First link of a robot's upper arm: it is turned at the shoulder and lets the arm be drawn out to length. Datum: the shoulder's flexion axis (x = 0); depth is measured outward from the limb's axis.

- Drive: a steel disc at depth 66, with three radial spokes 8 mm wide, 5 high, out to 15.9 mm radius. Three M4 screws at 11.5 mm radius enter from the limb's side through a 32 x 1.5 steel washer. A fixed gear and turning tab, 39 mm across, lie outside depth 66.
- A fixed flange lies at depth 73.5. The limb needs everything within depth 50, screw heads included.
- Tongue: 30 x 13 mm, 5 mm radii on the limb's side, centred at depth 64. Its tail stands at x = 22 and moves out by 60 mm in steps of 10; an M4 bolt across depth locks it.
- Load: 24 N m about the axis; at full length about 15 N m bends the tongue toward or away from the limb.
- 10 a year.

Between flange and limb there are 23.5 mm of depth, and I use 22. The sleeve is printed solid in ABS, lying on its limb side, so that the tongue pries the walls along the layers.

The drive's end has an 11 mm floor between a 40 mm recess, which covers the gear, and a 33 mm recess for washer and screw heads. Pockets 5.4 mm deep take the spokes, so the torque does not rest on the screws.

The tongue's channel starts at x = 21.7 and opens at x = 110. Fully out, 28 mm of tongue stay inside, and 15 N m then presses with roughly 0.8 kN on each side. The wall is 2.2 mm outside and 6.2 mm toward the limb, where a bevelled cheek adds 4 mm. The lock bolt at x = 96 has its head sunk in that cheek, out of the limb's way. Above and below the channel 6.3 mm remain; there the tongue pulls across the layers, the print's weak way, with about 5 MPa on average and 9 at the mouth if the lock bolt takes none of it.

The model, in CadQuery:

```python
"""Upper sleeve. Depth runs from the limb's axis toward -y; z is up."""

from math import cos, hypot, radians, sin
import cadquery as cq

SEAT, SLIDE, RUN, LEAD = 0.2, 0.3, 0.4, 0.6
CLEAR = {2.5: 2.9, 3: 3.4, 4: 4.5, 5: 5.5, 6: 6.6, 8: 9}
BLEND = 1.5
GUIDE_RIB = 0.1
CRUSH_R = 1
HORN_FACE = 4
JOINT_W = 5
JOINT_WASHER = 1
JOINT_FLANGE = 4
PLANETS = 3
PLANET_ROOM = 6.6
CARRIER_D = 31.8
CARRIER_SCREW_R = 11.5
WEB_Y = 7.4
CUP_WEB = 3.5
CARRIER_DISC = 2.5
SPOKE_W = 8
SPOKE_H = 5
CARRIER_SCREW = 4
MILL_R = 2.5
SLEEVE_RECESS = 40
SLEEVE_FLOOR = 11
CARRIER_WASHER = (32, 1.5)
PLATE_T = 2.5
TUBE_H, TUBE_T = 43, 18
UPPER_TONGUE_T = 13
UPPER_TONGUE_H, UPPER_TONGUE_R = 30, 5
CHEEK_T, CHEEK_BORE = 4, 8.5  # bevelled cheek on the upper sleeve's inner side
ARM_Y = -64
HORN_SEAT = 1
UPPER_SLEEVE = 110
UPPER_ROOT = 22
UPPER_LOCK = 96
PLANET_ANGLES = [360 * k / PLANETS for k in range(PLANETS)]
POST_SPOTS = [(-CARRIER_SCREW_R * cos(radians(a)), -CARRIER_SCREW_R * sin(radians(a))) for a in PLANET_ANGLES]
WEB_TOPS = (WEB_Y + PLATE_T, WEB_Y + CUP_WEB)  # two heights inside the drives; this sleeve uses the second
DISC_Y = WEB_TOPS[1] + PLANET_ROOM
SLEEVE_SEAT = DISC_Y + CARRIER_DISC
SIDES = (-1, 1)
JOINT_Y = HORN_FACE + JOINT_WASHER
COVER_IN = JOINT_Y + JOINT_W
BOX_Y = ARM_Y - TUBE_T / 2 + HORN_SEAT - JOINT_FLANGE - COVER_IN
NX = (-1, 0, 0)
PZ = (0, 0, 1)


def bar_section(high, thick, corners, grow=0):
    """A rectangle, high along x; corners are the radii on its -y and its +y side."""
    return (
        cq.Sketch()
        .rect(high + 2 * grow, thick + 2 * grow)
        .vertices("<Y")
        .fillet(corners[0] + grow)
        .reset()
        .vertices(">Y")
        .fillet(corners[1] + grow)
        .reset()
    )


def mortise(spot, way, thick, high, depth, rib, up=PZ, corners=(BLEND, BLEND)):
    """A rectangular socket with a lead-in; two round ribs along its floor take up part of the play in its height."""
    plane, flat = cq.Plane(spot, xDir=up, normal=way), thick - sum(corners)
    ribs = [(rib - high / 2 - CRUSH_R, (corners[0] - corners[1]) / 2 + s * flat / 4) for s in SIDES]
    socket = (
        cq.Workplane(plane)
        .placeSketch(bar_section(high, thick, corners).moved(cq.Location(cq.Vector(-rib, 0, 0))))
        .extrude(depth)
        .cut(cq.Workplane(plane).pushPoints(ribs).circle(CRUSH_R).extrude(depth))
    )
    mouth = (
        cq.Workplane(plane)
        .placeSketch(
            bar_section(high, thick, corners, LEAD),
            bar_section(high, thick, corners, -rib).moved(cq.Location(cq.Vector(0, 0, LEAD + rib))),
        )
        .loft()
    )
    return socket, mouth


def spider(play, depth):
    """Three spokes, which carry the torque into the upper sleeve."""
    spoke = cq.Workplane("XY").box(CARRIER_D, depth, SPOKE_W + 2 * play, centered=(False, False, True))
    spokes = spoke
    for a in PLANET_ANGLES[1:]:
        spokes = spokes.union(spoke.rotate((0, 0, 0), (0, 1, 0), a))
    return (
        spokes.intersect(cq.Workplane("XZ").circle(CARRIER_D / 2 + play).extrude(-depth))
        .edges("|Y")
        .filter(lambda e: hypot(e.Center().x, e.Center().z) < SPOKE_W)
        .fillet(2 * MILL_R - play)
    )


outer, inner, seat = ARM_Y - TUBE_T / 2, ARM_Y + TUBE_T / 2 + CHEEK_T, BOX_Y + SLEEVE_SEAT

sleeve = (
    cq.Workplane("YZ", origin=(-TUBE_H / 2, 0, 0))
    .polyline(
        [
            (outer + 1, -TUBE_H / 2),
            (inner - CHEEK_T, -TUBE_H / 2),
            (inner, CHEEK_T - TUBE_H / 2),
            (inner, TUBE_H / 2 - CHEEK_T),
            (inner - CHEEK_T, TUBE_H / 2),
            (outer, TUBE_H / 2),
            (outer, 1 - TUBE_H / 2),
        ]
    )
    .close()
    .extrude(UPPER_SLEEVE + TUBE_H / 2)
    .edges("|X and >Z")
    .fillet(BLEND)
)

socket, mouth = mortise(
    (UPPER_SLEEVE, ARM_Y, 0),
    NX,
    UPPER_TONGUE_T + 2 * SLIDE,
    UPPER_TONGUE_H + 2 * SEAT,
    UPPER_SLEEVE - UPPER_ROOT + SLIDE,
    GUIDE_RIB,
    corners=(BLEND, UPPER_TONGUE_R),
)
sleeve = sleeve.cut(socket).cut(mouth)

# covers the ring gear and its stop
sleeve = (
    sleeve.copyWorkplane(cq.Workplane("XZ", origin=(0, outer, 0)))
    .circle(SLEEVE_RECESS / 2)
    .cutBlind(outer - seat)
)
sleeve = (
    sleeve.copyWorkplane(cq.Workplane("XZ", origin=(0, inner, 0)))
    .circle((CARRIER_WASHER[0] + 1) / 2)
    .cutBlind(inner - seat - SLEEVE_FLOOR)
    .faces(">Y")
    .edges("%CIRCLE")
    .chamfer(0.5)
)
sleeve = sleeve.cut(spider(SLIDE, SPOKE_H + RUN).translate((0, seat, 0)))
sleeve = (
    sleeve.copyWorkplane(cq.Workplane("XZ", origin=(0, seat, 0)))
    .pushPoints(POST_SPOTS)
    .circle(CLEAR[CARRIER_SCREW] / 2)
    .cutBlind(-SLEEVE_FLOOR)
)
# the lock bolt's head lies sunk toward the arm
sleeve = sleeve.copyWorkplane(cq.Workplane("ZX", origin=(UPPER_LOCK, inner, 0))).cboreHole(
    CLEAR[4], CHEEK_BORE, CHEEK_T
)

result = sleeve
```
